This base carries the on-off handle of a motor starter unit, on the front of a 2 mm sheet post. The datum is the post's face behind the handle's axis: X right, Y up, Z forward.

The handle is a fork with a 15 mm gap, open to a radius of 54 mm. It turns on a 6 mm pin at Z 38, with a 12 mm wave washer each side, squeezed to 0.5 mm. The base stops it at Z 21: at Y 43 when on, and at Y −11 to −33 when pressed past off to reset.

M5 screws come through the post at Y 62 and −78. A link moves at X 13.2; the door's slot ends at X −17.

At off, a 7 mm padlock shackle must bar the handle, whose front edge then runs from Y −19, Z 51 to Y −52, Z 80. A blocked handle pulls the pin forward with 1.3 kN. Indoor use; 20,000 a year.

Pivot, stops, padlock fin and screw bosses make one zinc die casting. Two slides form the washers' seats and the padlock hole; the pin's bore and the threads are machined afterwards.

- **Body:** 26 mm wide, which clears the link by 0.2 mm, and 21 mm high, so that its face is both stops. It is hollow behind, with 2.5 mm walls.
- **Pivot:** a hollow boss, 13.6 mm wide, rises into the fork. Two walls about 3 mm thick hold the pin: 1,300 / (2 × 3 × 6) = 36 MPa. The washers' seats are 14.1 mm apart.
- **Fin:** 6 mm thick with a radius of 52 mm, 2 mm inside the fork's gap. Its 8 mm hole lies 43 mm from the axis, at Y 21.5, Z 75. There the handle's cheeks cover it when on, and at off a shackle stops the handle's pointers after about 12°. A hole just ahead of the handle's front edge at off would also be bare when the handle is on, 100° round: a shackle put in then would stop it after about 38° on its way back, while the contacts open only after 64°, so the starter could be locked on. The handle's designer is asked to fill the gap in its cheeks between pointers and grip, out to a radius of 50 mm. Left open, that gap bares the hole from about 22° to 55° on the way back, and a shackle put in there stops the handle at 55°, with the contacts still closed; so this base goes only with the filled handle. The hole reaches 47 mm, so behind filled cheeks it is bare only near off.
- **Screws:** the upper one takes 1.3 × 78 / 140 = 0.72 kN, so the M5 threads run 12 mm deep in the soft zinc.

CAD program (build123d, mm):

```python
"""Handle base."""

from math import cos, radians, sin, tan
from build123d import *

WALL = 2.5
DECK = 3
DRAFT = 1
BLEND = 0.5
GRIP = 0.03
TAP_LEAD = 2.5
POST_Y = 200
HANDLE_AT = (-153, 238, 162)
HANDLE_W = 26
FIN_R = 52
FIN_T = 6
BOSS_R = 34
BOSS_W = 13.6
FORK_GAP = 15
HANDLE_PIN = 6
BASE_THREAD = 12
BASE_ENDS = (-90, 74)
BASE_H = 21
BASE_EDGE_R = 3
HANDLE_PIVOT = HANDLE_AT[1] - POST_Y
BASE_SCREWS = (-78, 62)
BASE_BOSS_D = 11
WAVE_D = 12
WAVE_SEAT = 0.45
PADLOCK_D, PADLOCK_R, PADLOCK_ANGLE = 8, 43, 60  # the handle's cheeks cover the hole when on


def polar(radius, angle, centre=(0, 0)):
    return centre[0] + radius * cos(radians(angle)), centre[1] + radius * sin(radians(angle))


def both_sides(half):
    """The right half of a profile, followed by its mirror image."""
    return [*half, *[(-p[0], *p[1:]) for p in reversed(half)]]


def outline(corners):
    """A polygon; a third number at a corner is its radius."""
    with BuildSketch() as sketch:
        Polygon(*[c[:2] for c in corners], align=None)
        for corner in corners:
            if len(corner) > 2 and corner[2]:
                fillet(sketch.vertices().sort_by_distance((*corner[:2], 0))[0], corner[2])
    return sketch.sketch


def rects(width, height, at=((0, 0),), r=0):
    with BuildSketch() as sketch:
        with Locations(*at):
            RectangleRounded(width, height, r) if r else Rectangle(width, height)
    return sketch.sketch


def field(xs, ys, r=0):
    """A rectangle between two x and two y."""
    return rects(abs(xs[1] - xs[0]), abs(ys[1] - ys[0]), [(sum(xs) / 2, sum(ys) / 2)], r)


def circles(d, at=((0, 0),)):
    with BuildSketch() as sketch:
        with Locations(*at):
            Circle(d / 2)
    return sketch.sketch


def pad(sketch, span, plane=Plane.XY, draft=0, mode=Mode.ADD):
    """Extrudes a sketch between two heights over a plane; with draft it narrows toward the second."""
    height = span[1] - span[0]
    solids = extrude(sketch, amount=abs(height), dir=(0, 0, 1), mode=Mode.PRIVATE).solids()
    if draft:
        solids = [solid.draft(solid.faces().filter_by(Plane.XY, reverse=True), Plane.XY, draft) for solid in solids]
    place = plane.offset(span[0]).location
    add([place * (solid if height > 0 else solid.mirror(Plane.XY)) for solid in solids], mode=mode)


def cut(sketch, span, plane=Plane.XY, draft=0):
    pad(sketch, span, plane, draft, Mode.SUBTRACT)


def pad_x(sketch, span, draft=0, mode=Mode.ADD):
    """A sketch in y and z, extruded along x."""
    pad(sketch, span, Plane.YZ, draft, mode)


def cut_x(sketch, span, draft=0):
    pad_x(sketch, span, draft, Mode.SUBTRACT)


def turned(profile, at=((0, 0),), mode=Mode.ADD):
    """A profile of radii and heights, revolved about z at each place."""
    solid = revolve(Plane.XZ * outline(profile), Axis.Z, mode=Mode.PRIVATE)
    add([Pos(*place) * solid for place in at], mode=mode)


def tapped_hole(d, drill, depth, at):
    """A blind thread along +z, over a drilled hole that runs on by TAP_LEAD."""
    end = depth + TAP_LEAD
    turned([(0, 0), (d / 2, 0), (d / 2, depth), (drill / 2, depth), (drill / 2, end), (0, end + 0.3 * drill)], at, Mode.SUBTRACT)


def blend_roots(piece, level, radius):
    """Rounds the inside corners where walls, ribs and bosses stand on a floor at that level of z."""
    edges = piece.edges().filter_by_position(Axis.Z, level - 0.01, level + 0.01).filter_by(Plane.XY)
    fillet([edge for edge in edges if edge.is_interior], radius)


def sharp_edges(piece):
    """The edges at which two faces of the piece meet at a corner."""
    sides = {}
    for face in piece.faces():
        for edge in face.edges():
            sides.setdefault(edge, []).append(face)
    creases = [edge for edge, faces in sides.items() if faces[0].normal_at(edge @ 0.5).dot(faces[-1].normal_at(edge @ 0.5)) < 0.8]
    return [edge for edge in piece.edges() if edge in creases]


def blend_corners(piece, radius, where=lambda middle: True):
    """Rounds the sharp inside corners that the piece has so far: all, or those whose middle lies where given."""
    fillet([edge for edge in sharp_edges(piece) if where(edge @ 0.5) and edge.is_interior], radius)


def lean(height, draft=DRAFT):
    return height * tan(radians(draft))


def arch(radius, width, start, edge=0.8):
    """A drafted plate that rises from the level start and ends half round about the handle's pivot."""
    side = polar(radius, DRAFT, (0, HANDLE_PIVOT))
    profile = circles(2 * radius, [(0, HANDLE_PIVOT)]) + outline(both_sides([(side[0] + lean(side[1] - start), start), side]))
    with BuildPart() as plate:
        pad(rects(width, 2 * radius + 4), (start, HANDLE_PIVOT + radius), draft=0.6)
        pad_x(profile, (-width, width), mode=Mode.INTERSECT)
        fillet([e for e in plate.edges() if e.center().Z > start + 1 and abs(e.center().X) > 1], edge)
    return plate.part


def handle_base_casting():
    """A hollow die casting with a half-round guard fin; the origin lies on the post, behind the pivot."""
    pivot, half, seat, roof = (0, HANDLE_PIVOT), HANDLE_W / 2, FORK_GAP / 2 - WAVE_SEAT, BASE_H - DECK
    screws = [(0, y) for y in BASE_SCREWS]
    with BuildPart() as base:
        pad(field((-half, half), BASE_ENDS, 4.5), (0, BASE_H), draft=1.5)
        fillet(base.edges().group_by(Axis.Z)[-1], BASE_EDGE_R)
        add(arch(FIN_R, FIN_T, BASE_H))
        add(arch(BOSS_R, BOSS_W, BASE_H, edge=2))
        blend_corners(base, 2 * BLEND)
        add(arch(WAVE_D / 2 + 1.5, FORK_GAP, BASE_H - 1))  # the pivot's hub
        cut(field((WALL - half, half - WALL), (BASE_ENDS[0] + WALL, BASE_ENDS[1] - WALL), 2), (0, roof), draft=2)
        pad(circles(BASE_BOSS_D, screws), (roof, 0), draft=1.5)
        blend_roots(base, roof, 2 * BLEND)
        add(arch(BOSS_R - WALL, BOSS_W - 2 * WALL, roof), mode=Mode.SUBTRACT)
        cut(circles(4, screws), (0, roof), draft=1.5)
        for s in (-1, 1):
            cut_x(circles(WAVE_D + 1, [pivot]), (s * seat, s * half))  # seats for the wave washers
            cut_x(circles(PADLOCK_D, [polar(PADLOCK_R, PADLOCK_ANGLE, pivot)]), (0, s * FIN_T), draft=-3)  # a padlock here holds the handle off
    return base.part


screws = [(0, y) for y in BASE_SCREWS]
with BuildPart() as base:
    add(handle_base_casting())
    tapped_hole(5, 4.2, BASE_THREAD, screws)
    cut_x(circles(HANDLE_PIN - GRIP, [(0, HANDLE_PIVOT)]), (-HANDLE_W / 2, HANDLE_W / 2))

result = base.part
```
